First reduction gear after the motor in a small servo: it takes the motor's speed down 4.7 times and drives the next wheel. It turns freely on a fixed Ø1.2 steel pin, in grease, at about 6,100 rpm. Heights are from the thrust pad under it, in mm.

- Driven by a pinion 5.7 away: 10 teeth, module 0.2, 20°, shift +0.45, from −0.15 to 1.85.
- Drives a wheel 6.0 away: 50 teeth, module 0.2, 20°, shift −0.45, from 1.10 to 1.90, Ø10.2.
- Below, a Ø3.6 bush 6.0 away ends at −0.15.
- Above, on the same pin, another gear's hub starts at 2.25.

Torque through the gear is 6 mN m at stall. Allow for end float at both ends. 100,000 a year.

The centre distances set the teeth: a 47-tooth wheel and a 10-tooth pinion, both at module 0.2. The pinion's teeth end against the wheel, where a hob has no run-out, so I mould both in one piece of steel powder, then sinter and harden it.

The pinion's root is 1.68 mm and the bore 1.23 mm, so only 0.225 mm of wall is left. A separate wheel pressed onto so thin a sleeve could pinch the bore. The load is light: 6 N on a 0.8 mm face at module 0.2 is 37 MPa before the form factor.

The wheel is 0.7 mm thick and passes 0.35 mm under the next one. Its web is thinned to 0.45 mm from below, and that recess also hides the gate's scar from the running faces. The gear is 2.15 mm long, which leaves 0.05 mm at each end. It finishes in a plain round nose, so no tooth edges rub on the gear above.

The model, in CadQuery:

```python
"""Gear A. Its underside is at z = 0, which is 0.05 mm above the thrust pad."""

import math
import cadquery as cq


class Gear:
    def __init__(self, module, teeth, shift, addendum=1, pressure_angle=20):
        self.module = module
        self.teeth = teeth
        self.shift = shift
        self.addendum = addendum
        self.pressure_angle = pressure_angle


CAP_H = 5.5
MIDDLE_H = 11
LOWER_SEAM = CAP_H
UPPER_SEAM = LOWER_SEAM + MIDDLE_H
SPIGOT_H = 0.5
DECK_TOP = UPPER_SEAM + SPIGOT_H
SHIFT, STUB, BACKLASH, ROOT_ROUND = 0.45, 0.85, 0.015, 0.3
WHEEL_A = Gear(0.2, 47, -SHIFT)
PINION_A = Gear(0.2, 10, SHIFT, STUB)
FACE_A = 0.7
FACE_B = 0.8
WEB_A = 0.45
RIM_W = 0.5
WHEEL_HUB_D = 3.2
SLOPE = 0.2
WHEEL_GAP, END_PLAY, RUNNING_PLAY, BREAK = 0.35, 0.05, 0.03, 0.1
NOSE_H, NOSE_STEP = 0.1, 0.01  # plain running end of each pinion
WELL_DEPTH = 0.4
THRUST_H = 0.15
WELL_FLOOR = DECK_TOP - WELL_DEPTH
Z_A = WELL_FLOOR + THRUST_H + END_PLAY
Z_B = Z_A + FACE_A + WHEEL_GAP
Z_C = Z_B + FACE_B + WHEEL_GAP
GEAR_A_L = Z_C - END_PLAY - Z_A
PIN_D = 1.2


def tip_d(gear):
    return gear.module * (gear.teeth + 2 * gear.addendum + 2 * gear.shift)


def root_d(gear):
    return gear.module * (gear.teeth - 2.5 + 2 * gear.shift)


def polar(r, angle):
    return r * math.cos(angle), r * math.sin(angle)


def toothed(gear):
    """The outline of an involute gear with round roots, and a tooth on +x."""
    pressure, pitch = math.radians(gear.pressure_angle), 2 * math.pi / gear.teeth
    pitch_r, root, tip = gear.module * gear.teeth / 2, root_d(gear) / 2, tip_d(gear) / 2
    base = pitch_r * math.cos(pressure)
    thick = gear.module * (math.pi / 2 + 2 * gear.shift * math.tan(pressure)) - BACKLASH

    def half(r):
        roll = math.acos(min(base / r, 1))
        return thick / (2 * pitch_r) + math.tan(pressure) - pressure - math.tan(roll) + roll

    foot = max(base, root + ROOT_ROUND * gear.module)
    middle = (foot + tip) / 2
    outline = cq.Workplane("XY").moveTo(*polar(foot, -half(foot)))
    for k in range(gear.teeth):
        a = k * pitch
        outline = (
            outline
            .threePointArc(polar(middle, a - half(middle)), polar(tip, a - half(tip)))
            .threePointArc(polar(tip, a), polar(tip, a + half(tip)))
            .threePointArc(polar(middle, a + half(middle)), polar(foot, a + half(foot)))
            .threePointArc(polar(root, a + pitch / 2), polar(foot, a + pitch - half(foot)))
        )
    return outline.close()


def turned(points):
    """A turned solid from the (radius, height) points of its profile."""
    return cq.Workplane("XZ").polyline(points).close().revolve(360, (0, 0, 0), (0, 1, 0))


def rim_r(wheel):
    return root_d(wheel) / 2 - RIM_W


def web_recess(wheel, face, web, hub_d):
    """Radius and height along the recess under a wheel's web, which keeps the gate's scar clear of the running faces."""
    hub, rim = hub_d / 2, rim_r(wheel)
    return [(hub, 0), (hub + SLOPE, face - web), (rim - SLOPE, face - web), (rim, 0)]


wheel = WHEEL_A
face = FACE_A
web = WEB_A
hub_d = WHEEL_HUB_D
pinion = PINION_A
length = GEAR_A_L
axle_d = PIN_D

bore = (axle_d + RUNNING_PLAY) / 2
result = (
    toothed(wheel).extrude(face)
    .union(toothed(pinion).extrude(length - NOSE_H))
    .union(cq.Workplane("XY").circle(root_d(pinion) / 2 - NOSE_STEP).extrude(length))
    .cut(turned(web_recess(wheel, face, web, hub_d)))
    .cut(turned([(0, 0), (bore + BREAK, 0), (bore, BREAK), (bore, length), (0, length)]))
)
```
